- Two steel ribs cross the lid of a standby generator. This piece lines the side of a rib that faces the engine, to absorb noise. Each rib takes one: 40,000 a year.
- Datum: x rearward from the lid's front edge, z up from the rib's underside.
- The rib's side begins at x = 14 and is flat from z = 4 upward; below that it curves into a bend. Its upper edge rises from z = 34 at x = 14 to z = 66 at x = 64, and on to z = 73 at x = 236.
- From x = 86 to 186 the rib's top is bent out over this side, as a 2 mm flange between the lid's skin and its lining.
- A hinge rail stands against the same side from x = 230 on.
- Above lies the lid's own foam lining. Its underside has a crown of 2,470 mm radius, with its top at z = 74 and x = 254, and curves down with a 53 mm radius to its upright face on the front skirt, at x = 10.
- The piece moves with the lid, which tilts 66°, and sits in warm air from the engine. The one on the exhaust-end rib hangs 147 mm from the muffler, whose skin reaches 350 °C, with nothing in between.

What is asked for is absorption on a bare steel face between the lid's front and the hinge rail. Acoustic foam, 8 mm thick and glued on, is enough for a piece that carries nothing. It is flat, so a steel-rule die cuts it.

Not every acoustic foam will do, though: so near the muffler, common polyurethane foam could char and catch fire. So the piece is cut from melamine foam of class UL 94 V-0, and stuck on with a glue good for 150 °C.

The lower edge starts at z = 4, where the rib's bend ends, so the glue has a flat face all along. The upper edge follows the lid's lining 0.5 mm below it. That covers the opening above the rib but for a 0.5 mm slit, and the lining doesn't push the piece off the rib. Only at the flange does the lining hang 2 to 2.5 mm lower; there the two foams press into each other by up to 2 mm, which they can take. From x = 30 to 64 the piece stands up to 10 mm above the rib's edge, with no steel behind it to glue to, but foam this light holds itself up.

The piece is 194 mm long. It ends 6 mm before the rail, so neither has to be fitted to the other. At that end it is 69 mm high, and it gets lower toward the front with the lid's curve.

There are no holes or steps in its thickness, so either face can be glued and the same piece serves both ribs.

CAD program (CadQuery, mm):

```python
"""Rib liner. On a rib's inboard side, ahead of the hinge rail.

The origin is the whole generator's: the brief's datum lies at x = -326, z = 728.
y = 0 is the middle of the foam's thickness.
The muffler is near: melamine foam, UL 94 V-0, with a glue good for 150 C.
"""

import cadquery as cq

FRONT_X = -326
WALL_T = 2
LID_T, RIM_Z, LID_TOP, LID_REAR_X, LID_FOAM = 2, 726, 812, 317, 8
CROWN_R, CROWN_X, FRONT_R = 2480, -72, 63
RIB_T = 2
RIB_Z = RIM_Z + WALL_T
RAIL_X = (-100, 310)

# The lid's even middle, so far under its skin
wall = LID_T + LID_FOAM + 0.5
front, rear = FRONT_X + wall, LID_REAR_X - wall
crown = (
    cq.Workplane("XZ")
    .moveTo(CROWN_X, LID_TOP - CROWN_R)
    .circle(CROWN_R - wall)
    .extrude(LID_FOAM / 2, both=True)
)
lid = (
    cq.Workplane("XZ")
    .moveTo(front, RIM_Z)
    .rect(rear - front, LID_TOP + 1 - RIM_Z, centered=False)
    .extrude(LID_FOAM / 2, both=True)
    .intersect(crown)
    .edges("|Y").edges("<X").edges(">Z")
    .fillet(FRONT_R - wall)
)

# The liner's own outline, between the lid's front and the hinge rail
x0, x1 = FRONT_X + 30, RAIL_X[0] - 2
z0 = RIB_Z + 2 * RIB_T
liner = (
    cq.Workplane("XZ")
    .moveTo(x0, z0)
    .rect(x1 - x0, LID_TOP - z0, centered=False)
    .extrude(LID_FOAM, both=True)
    .edges("|Y")
    .fillet(3)
)

result = lid.intersect(liner)
```
